The motor driver board of a small robot car has an L298N bridge chip standing upright near one edge. It gives off about 1.3 W in steady driving and 3 W for a few seconds in a turn. It needs a heat sink in still indoor air.

Measured from the board's face and the back of the chip's metal tab:
- The chip is 20 mm wide. Its tab is 1.6 mm thick, with a 3.7 mm hole centred 17.5 mm up, for an M3 x 6 screw.
- The board's edge is 9.5 mm behind the tab, and 1 mm of overhang is allowed.
- Screw heads to the left and right leave 30 mm of width.
- Height is limited to 35 mm.
- 10,000 a year.

The same section all the way up suits an extrusion, so the sink is sawn from 6063 aluminium bar, drilled, tapped and anodised black. Upright fins also let warm air rise between them.

The base is 23 mm wide and 3 mm thick, with six fins 1.2 mm thick and 7 mm long. It ends 10 mm behind the tab, 0.5 mm over the board's edge. Two cheeks reach 6 mm forward beside the chip, 0.3 mm clear of it. They add area and keep the sink from turning on its single screw.

Between the middle fins the base thickens to 4.6 mm. An M3 x 6 screw passes the 1.6 mm tab and has 4.4 mm left, all of which finds thread there; the plain base would give 3 mm.

At 24 mm high the surface is about 33 cm². At 10 W/m²K that is 30 K/W, so 1.3 W warms it by some 40 K, to be tested. Its 9 g take up 3 W for ten seconds with a rise of about 4 K.

CAD program (CadQuery, mm):

```python
"""Heat sink."""

import cadquery as cq

SIDES = (1, -1)
CHIP_HOLE_Z = 17.5
SINK_W, SINK_H, SINK_BASE, SINK_FIN, SINK_FIN_L, SINK_FINS, SINK_CHEEK = 23, 24, 3, 1.2, 7, (2.6, 6.7, 10.9), 6
SINK_LAND = 4.6  # thicker between the middle fins, for the screw

# The chip's face lies on y = 0: fins behind it, a cheek at each side of the chip.
sink = (
    cq.Workplane("XY")
    .rect(SINK_W, SINK_BASE, centered=(True, False))
    .extrude(SINK_H)
    .pushPoints([(0, 0)])
    .rect(2 * SINK_FINS[0], SINK_LAND, centered=(True, False))
    .extrude(SINK_H)
    .pushPoints([(side * x, SINK_BASE) for x in SINK_FINS for side in SIDES])
    .rect(SINK_FIN, SINK_FIN_L, centered=(True, False))
    .extrude(SINK_H)
    .pushPoints([(side * (SINK_W - SINK_FIN) / 2, -SINK_CHEEK) for side in SIDES])
    .rect(SINK_FIN, SINK_CHEEK, centered=(True, False))
    .extrude(SINK_H)
    .edges("|Z")
    .filter(lambda e: abs(e.Center().y) > 0.1)
    .fillet(0.4)
)

screw_hole = (
    cq.Workplane("XZ", origin=(0, 0, CHIP_HOLE_Z))
    .circle(1.5)
    .extrude(SINK_LAND, both=True)
)  # M3

result = sink.cut(screw_hole)
```
